A servo's top cover closes the gear room, holds the upper ends of its shafts and carries the mounting ears. In mm, with z from the servo's floor and x from its middle, it sits on the case at z 15.4 round a 37.5 x 17.5 lip, takes four 1.8 screws on 34.8 x 14.8 that reach z 21.8, rests on a panel at z 19.2 with grommet holes of 4.5 on 49 x 10, open to the tips, and passes a 41 x 20.5 cut-out below that. It holds a 10 x 2.5 bearing at x 11.4 from z 24.7, under 165 N, with a 6 shaft leaving upward to a horn at z 28.6, and two 3.4 x 2.2 bushes at x 1.4 and -6.85 from z 24.55; a 13.2 gear turns at x 1.4 from z 22.4 to 24.4; a 15 gear turns at x 11.4 up to z 21.8, and its lug, 2.8 wide, 7.1 long from the axis and up to z 23.9, points to +x at neutral and must stop at 95 degrees each way from there against 1.37 N m. We need 50,000 a year, for dry use.

Ears, bearing seat, bush seats and stops all have to keep their places relative to each other, which suits one moulding in PA6-GF30. The mould parts under the ears, where the cover is widest.

Walls are 1.2 mm, thinned to about 0.9 mm behind the 15 mm gear. The ears are 2.2 mm thick and 55.8 mm long overall, with 2.9 mm slots to the tips and a rib along the middle.

The bearing goes in from below against a shoulder, in a pocket 0.05 mm tight. Its housing has a 1.1 mm wall and is tied to the end wall, since it takes 165 N. Bosses hold the two bushes.

Two blocks hang from the roof and start 4.95 mm from the shaft's axis. They meet the lug over about 2 x 1.6 mm. Full torque is some 230 N there, or about 70 MPa, so hard blows need a test. The blocks' inner corners come within 5.12 mm of the axis just below the bearing's pocket, so the pocket's lead-in is only 0.1 mm and ends at a radius of 5.075 mm. With one of 0.3 mm the corners would stand about 0.15 mm under it, and the core would tear them as it draws.

The screws form their own thread in 1.5 mm pilot holes.

CAD program (CadQuery, mm):

```python
"""Top cover."""

import cadquery as cq
from math import radians, tan

LENGTH, WIDTH, CORNER_R = 40.0, 20.0, 0.6  # at the upper seam
UPPER_SEAM = 15.4
DRAFT, SEAM_BREAK, EDGE_R = 0.5, 0.1, 0.3
TAB_LENGTH, TAB_Z, TAB_T, TAB_R, TAB_EDGE_R = 55.8, 19.2, 2.2, 1.5, 0.2
MOUNT_PITCH, MOUNT_D, MOUNT_SLOT = (49.0, 10.0), 4.5, 2.9  # standard servo mounting, for rubber grommets
TAB_RIB_W, TAB_RIB_H, TAB_RIB_FLAT, TAB_RIB_L = 1.6, 1.1, 1.4, 3.8
SHOULDER_REACH, SHOULDER_END, SHOULDER_PEAK, SHOULDER_R = 20.5, 25.2, (7.5, 27.0), 25.0
ROOF, ROOF_W, ROOF_LEAN = 27.7, 18.0, 5.0
LONG_RAMP, SHORT_RAMP = (-16.6, -12.3), (19.2, 17.9)  # x at the foot and at the top
RAMP_R, RAMP_TOE = (5.0, 2.0, 0.5), 2.0
OVAL_X, OVAL_W, OVAL_TOP, OVAL_LEAN = (-2.0, 17.5), 14.4, 28.0, 25.0
RING_D, RING_TOP, SHAFT_HOLE = 9.9, 28.5, 6.3
OUTPUT_X = 11.4
LAST_CENTRES, FIRST_CENTRES = 10.0, 8.25
CENTRE_X = OUTPUT_X - LAST_CENTRES
MOTOR_X = CENTRE_X - FIRST_CENTRES  # the second bush; the first is at CENTRE_X
TRAVEL = 95  # to each side of neutral
COVER_WALL = 1.2
INSIDE_R = 0.4
LEAD_IN = 0.3
RUNNING_GAP = 0.2
SCREW_PITCH = (34.8, 14.8)
SCREW_PILOT = 1.5
PILOT_TOP = 23.5
COVER_POST_R = 1.8
ATTIC_W, ATTIC_FOOT, ATTIC_ENDS = 15.5, 23.5, ((-17.8, -12.0), (18.4, 16.8))
BUSH_PRESS = 0.03
SEAT_PRESS = 0.05
SEAT_LEAD = 0.1  # the bearing's lead-in stays inside the stop blocks' corners, so that the core draws
OUTPUT_TIP = 15.0
BUSH_D, BUSH_L, BUSH_Z, BUSH_BOSS_D = 3.4, 2.2, 24.55, 5.2
BUSH_PROUD = 0.1
BEARING = (6.0, 10.0, 2.5)
UPPER_BEARING_Z = 24.7
RING_RELIEF = 0.2
RING_SHOULDER = 0.45
BEARING_WALL = 1.1
LUG_W = 2.8
STOP_T, STOP_START, STOP_Z = 2.6, 4.95, 22.3


def lean(height, angle=DRAFT):
    return height * tan(radians(angle))


def prism(sketch, start, end, angle=DRAFT):
    """The sketch, symmetric about X, from height start to height end, its sides drawn in on the way."""
    solid = cq.Workplane("XY").placeSketch(sketch).extrude(abs(end - start), taper=angle)
    if end < start:
        solid = solid.rotate((0, 0, 0), (1, 0, 0), 180)
    return solid.translate((0, 0, start))


def peg(d, start, end, x=0.0, y=0.0, angle=DRAFT):
    """A round boss or core pin, d across at height start, that narrows toward height end."""
    height = abs(end - start)
    way = cq.Vector(0, 0, 1 if end > start else -1)
    return cq.Workplane(obj=cq.Solid.makeCone(d / 2, d / 2 - lean(height, angle), height, cq.Vector(x, y, start), way))


def turned(profile, x=0.0, y=0.0):
    """The solid of a (radius, height) outline about an upright axis."""
    return cq.Workplane("XZ").polyline(profile).close().revolve(360, (0, 0, 0), (0, 1, 0)).translate((x, y, 0))


def socket(d, mouth, floor, x=0.0, y=0.0, lead=LEAD_IN):
    """A plain hole with a lead-in at its mouth."""
    way = 1 if floor > mouth else -1
    return turned([(0, mouth), (d / 2 + lead, mouth), (d / 2, mouth + way * lead), (d / 2, floor), (0, floor)], x, y)


SCREWS = [(i * SCREW_PITCH[0] / 2, j * SCREW_PITCH[1] / 2) for i in (-1, 1) for j in (-1, 1)]


def outline(grow=0.0):
    return cq.Sketch().rect(LENGTH + 2 * grow, WIDTH + 2 * grow).vertices().fillet(CORNER_R + grow).reset()


def room(wall, post_r, corner_r=INSIDE_R):
    """The plan inside the walls, with a screw post in each corner."""
    return (
        cq.Sketch()
        .rect(LENGTH - 2 * wall, WIDTH - 2 * wall)
        .rarray(SCREW_PITCH[0] + WIDTH - 2 * post_r, SCREW_PITCH[1] + WIDTH - 2 * post_r, 2, 2)
        .rect(WIDTH, WIDTH, mode="s")
        .reset()
        .vertices("not(<X or >X or <Y or >Y)")
        .fillet(post_r)
        .reset()
        .vertices("<X or >X or <Y or >Y")
        .fillet(corner_r)
        .reset()
    )


def shoulder_height(x):
    """On the long slope."""
    return SHOULDER_END + (SHOULDER_PEAK[1] - SHOULDER_END) * (x + SHOULDER_REACH) / (SHOULDER_PEAK[0] + SHOULDER_REACH)


def shoulder(drop=0.0):
    """The side view of the top cover, without its roof, right across the width."""
    (peak_x, peak_z), end = SHOULDER_PEAK, SHOULDER_REACH
    return (
        cq.Workplane("XZ")
        .polyline([(-end, 0), (end, 0), (end, SHOULDER_END - drop), (peak_x, peak_z - drop), (-end, SHOULDER_END - drop)])
        .close()
        .extrude(WIDTH, both=True)
        .edges(">Z")
        .fillet(SHOULDER_R)
    )


def raised_roof():
    """The long ramp sweeps out into the shoulder; its toe ends just under that face."""
    foot, toe = SHOULDER_END - 0.1, LONG_RAMP[0] - RAMP_TOE
    side = [(toe, foot - 1), (SHORT_RAMP[0], foot - 1), (SHORT_RAMP[0], foot), (SHORT_RAMP[1], ROOF), (LONG_RAMP[1], ROOF)]
    side += [(x, shoulder_height(x) - 0.02) for x in (LONG_RAMP[0], toe)]
    roof = cq.Workplane("XZ").polyline(side).close().extrude(WIDTH, both=True)
    for (x, z), radius in zip(((LONG_RAMP[0], foot), (LONG_RAMP[1], ROOF), (SHORT_RAMP[1], ROOF)), RAMP_R):
        roof = roof.edges(cq.selectors.NearestToPointSelector((x, 0, z))).fillet(radius)
    sides = (
        cq.Workplane("XY", origin=(0, 0, foot - 1))
        .rect(LENGTH, ROOF_W + 2 * lean(1, ROOF_LEAN))
        .extrude(ROOF - foot + 2, taper=ROOF_LEAN)
    )
    return (
        roof.intersect(sides)
        .edges()
        .filter(lambda e: e.Center().z > foot + 0.1 and abs(e.Center().y) > 1)
        .fillet(EDGE_R)
    )


def tab_plate(width):
    """The forked tabs, in one plate."""
    plan = (
        cq.Sketch()
        .rect(TAB_LENGTH, width)
        .rarray(TAB_LENGTH, MOUNT_PITCH[1], 2, 2)
        .slot(TAB_LENGTH - MOUNT_PITCH[0], MOUNT_SLOT, mode="s")
        .reset()
        .vertices("(<X or >X) exc (<Y or >Y)")
        .fillet(EDGE_R)
        .reset()
        .vertices("<Y or >Y")
        .fillet(TAB_R)
        .reset()
    )
    plate = prism(plan, TAB_Z, TAB_Z + TAB_T)
    for i in (-1, 1):
        for j in (-1, 1):
            plate = plate.cut(peg(MOUNT_D, TAB_Z, TAB_Z + TAB_T, i * MOUNT_PITCH[0] / 2, j * MOUNT_PITCH[1] / 2, -DRAFT))
    return plate.faces(">Z").edges().fillet(TAB_EDGE_R)


def top_skin():
    """The top cover's outside, solid. It is widest at the underside of the tabs, where the mould parts."""
    wide = lean(TAB_Z - UPPER_SEAM)
    skin = (
        prism(outline(wide), TAB_Z, ROOF)
        .intersect(shoulder())
        .edges()
        .filter(lambda e: e.BoundingBox().zmin > TAB_Z + 1 and (abs(e.Center().y) > 1 or abs(e.Center().x) > LENGTH / 2 - 1))
        .fillet(EDGE_R)
        .union(prism(outline(wide), TAB_Z, UPPER_SEAM))
        .faces("<Z")
        .edges()
        .chamfer(SEAM_BREAK)
        .union(raised_roof())
    )
    # oval pad, and the ring round the shaft
    oval = (
        cq.Workplane("XY", origin=(sum(OVAL_X) / 2, 0, ROOF))
        .slot2D(OVAL_X[1] - OVAL_X[0], OVAL_W)
        .extrude(OVAL_TOP - ROOF, taper=OVAL_LEAN)
    )
    skin = (
        skin.union(oval)
        .union(peg(RING_D, OVAL_TOP, RING_TOP, OUTPUT_X, angle=ROOF_LEAN))
        .faces(">Z")
        .edges()
        .fillet(EDGE_R)
    )
    # forked tabs and their ribs
    top, end = TAB_Z + TAB_T, LENGTH / 2
    ribs = (
        cq.Workplane("XZ")
        .polyline([(-end - TAB_RIB_L, top), (end + TAB_RIB_L, top), (end + TAB_RIB_FLAT, top + TAB_RIB_H), (-end - TAB_RIB_FLAT, top + TAB_RIB_H)])
        .close()
        .extrude(TAB_RIB_W / 2, both=True)
    )
    return (
        skin.union(tab_plate(WIDTH + 2 * wide))
        .union(ribs)
        .cut(peg(SHAFT_HOLE + 0.02, RING_TOP, UPPER_BEARING_Z + BEARING[2] + RING_RELIEF, OUTPUT_X))
    )


def stop_ribs(grow=0.0):
    """The plan of the two blocks that the flat sides of the output gear's lug meet."""
    places = [
        cq.Location((OUTPUT_X, 0, 0), (0, 0, 1), side * TRAVEL)
        * cq.Location((STOP_START + WIDTH / 4, side * (LUG_W + STOP_T) / 2, 0))
        for side in (1, -1)
    ]
    return cq.Sketch().push(places).rect(WIDTH / 2 + 2 * grow, STOP_T + 2 * grow).reset()


def gear_chamber():
    """The room in the top cover."""
    ceiling, (low, high) = ROOF - COVER_WALL, ATTIC_ENDS
    # under the raised roof
    attic = (
        cq.Workplane("XZ")
        .polyline([(low[0], ATTIC_FOOT), (high[0], ATTIC_FOOT), (high[1], ceiling), (low[1], ceiling)])
        .close()
        .extrude(WIDTH, both=True)
        .intersect(
            cq.Workplane("XY", origin=(0, 0, ATTIC_FOOT))
            .rect(LENGTH, ATTIC_W)
            .extrude(ROOF - ATTIC_FOOT, taper=2 * DRAFT)
        )
    )
    gear_room = peg(OUTPUT_TIP + 2 * RUNNING_GAP + 0.04, UPPER_SEAM, STOP_Z, OUTPUT_X).intersect(
        peg(WIDTH / 2, UPPER_SEAM, ROOF, LENGTH / 2 - 2)
    )
    return (
        shoulder(COVER_WALL)
        .union(attic)
        .intersect(prism(room(COVER_WALL, COVER_POST_R), UPPER_SEAM, ROOF))
        .union(gear_room)
        .cut(prism(stop_ribs(lean(ROOF - STOP_Z)), ROOF, STOP_Z))
    )


ceiling = ROOF - COVER_WALL / 2
_, seat, width = BEARING
cover = top_skin().cut(gear_chamber())

# bearing housing, tied to the end wall
housing_top = ROOF - COVER_WALL + 0.1
tie_l = SHORT_RAMP[1] - OUTPUT_X + 0.2
tie = cq.Sketch().push([(OUTPUT_X + tie_l / 2, 0)]).rect(tie_l, seat - 2).reset()
cover = (
    cover.union(peg(seat + 2 * BEARING_WALL, housing_top, UPPER_BEARING_Z, OUTPUT_X).union(prism(tie, housing_top, UPPER_BEARING_Z)))
    .cut(socket(seat - SEAT_PRESS, UPPER_BEARING_Z, UPPER_BEARING_Z + width, OUTPUT_X, lead=SEAT_LEAD))
    .cut(peg(seat - 2 * RING_SHOULDER, UPPER_BEARING_Z + width, UPPER_BEARING_Z + width + RING_RELIEF, OUTPUT_X))
)

# bosses for the pin bushes
for x in (CENTRE_X, MOTOR_X):
    cover = cover.union(peg(BUSH_BOSS_D, ceiling, BUSH_Z + BUSH_PROUD, x))
    cover = cover.cut(socket(BUSH_D - BUSH_PRESS, BUSH_Z + BUSH_PROUD, BUSH_Z + BUSH_L, x, lead=RUNNING_GAP))
for x, y in SCREWS:
    cover = cover.cut(socket(SCREW_PILOT, UPPER_SEAM, PILOT_TOP, x, y))

result = cover
```
